- The left edge member of an 840 × 1,725 mm display. It carries the clear front sheet and joins the display to its frame.
- Datum: the sheet's lower left corner, on its back face. x inward, y to the rear, z up.
- Sheet: 8 mm thick, with eight 11 mm holes for M8 at x = 20, from z = 115 at 215 mm pitch. It must come off from the front alone.
- Frame brackets inside the rail: 9 mm holes at y = 89, z = 210, 642 and 1,079.
- Display tray inside the rail: M6 threads at y = 52, z = 157 and 1,269.
- A light-spreading film begins at x = 76.
- 300 N shove at the top; struck balls; dew.
- 40 needed yearly.

The sheet needs a flat seat from top to bottom, and the brackets need a wall running to the rear. A single angle gives both. It is 2.5 mm 5052 aluminium, laser cut, folded once and powder coated.

The front flange is 75 mm wide and stops 1 mm short of the film. Its eight 10.5 mm holes take M8 self-clinching nuts. The sheet's bolts therefore tighten from the front, with no hand behind. These nuts need at least 2.3 mm of sheet, which sets the thickness.

The side wall is 116 mm deep, 27 mm beyond the bracket holes. Above the top bracket the rail stands free for 646 mm. A 300 N shove there gives 194 N m. Through the bracket hole the section modulus is about 7.5 cm³, so the stress is 26 MPa. The rest is reserve for struck balls, still to be tested.

Three 9 mm and two 6.6 mm holes in the wall meet the brackets and tray.

The part in FreeCAD (millimetres):

```python
"""Left screen rail.

The brief's datum, the sheet's lower left corner on its back face, is at (-420, 8, 305) here; the axes run the same way.
"""

import math

import FreeCAD as App
import Part
from FreeCAD import Vector

RIGHT = Vector(1, 0, 0)
REAR = Vector(0, 1, 0)
UP = Vector(0, 0, 1)
CLEAR = {3: 3.4, 4: 4.5, 5: 5.5, 6: 6.6, 8: 9, 10: 11, 16: 17.5}  # clearance holes
SCREEN_HALF, SCREEN_BOTTOM, SCREEN_H = 420, 305, 1725
FACE_T = 8
SCREEN_RAIL_T = 2.5
SCREEN_RAIL_W, SCREEN_RAIL_D = 75, 124
FLANGE_BACK = FACE_T + SCREEN_RAIL_T
FACE_BOLT_X, FACE_BOLT_Z, FACE_BOLT_PITCH = 400, 420, 215
TRAY_SCREW_Y, TRAY_SCREWS_Z = 60, (462, 1574)
BRACKET_Y = 97
BRACKETS_Z = (515, 947, 1384)


def pierce(shape, points, way, d, length):
    """Holes to both sides of each point."""
    return shape.cut([Part.makeCylinder(d / 2, length, Vector(*p) - way * (length / 2), way) for p in points])


def folded(x, y, z, x_end, y_end, t):
    """The section of a folded sheet: its outer faces meet at (x, y), the inside radius is t."""
    inner, outer = t, 2 * t
    cx, cy = x + outer, y + outer
    k = math.sqrt(0.5)

    def bend(r):
        return Part.Arc(Vector(cx - r, cy, z), Vector(cx - r * k, cy - r * k, z), Vector(cx, cy - r, z)).toShape()

    def line(x1, y1, x2, y2):
        return Part.LineSegment(Vector(x1, y1, z), Vector(x2, y2, z)).toShape()

    return Part.Face(Part.Wire([
        line(x, y_end, x, cy),
        bend(outer),
        line(cx, y, x_end, y),
        line(x_end, y, x_end, y + t),
        line(x_end, y + t, cx, y + t),
        bend(inner),
        line(x + t, cy, x + t, y_end),
        line(x + t, y_end, x, y_end),
    ]))


CLINCH = {4: (5.4, 7.9, 2), 5: (6.4, 8.7, 2), 6: (8.7, 11, 4), 8: (10.5, 12.7, 5.5)}  # shank, body, height
FACE_BOLTS = [(-FACE_BOLT_X, 0, FACE_BOLT_Z + k * FACE_BOLT_PITCH) for k in range(8)]

section = folded(-SCREEN_HALF, FACE_T, SCREEN_BOTTOM, SCREEN_RAIL_W - SCREEN_HALF, SCREEN_RAIL_D, SCREEN_RAIL_T)
rail = section.extrude(UP * SCREEN_H)
rail = pierce(rail, FACE_BOLTS, REAR, CLINCH[8][0], 4 * FLANGE_BACK)
rail = pierce(rail, [(-SCREEN_HALF, BRACKET_Y, z) for z in BRACKETS_Z], RIGHT, CLEAR[8], 10)
rail = pierce(rail, [(-SCREEN_HALF, TRAY_SCREW_Y, z) for z in TRAY_SCREWS_Z], RIGHT, CLEAR[6], 10)

result = rail
Part.show(result)
```
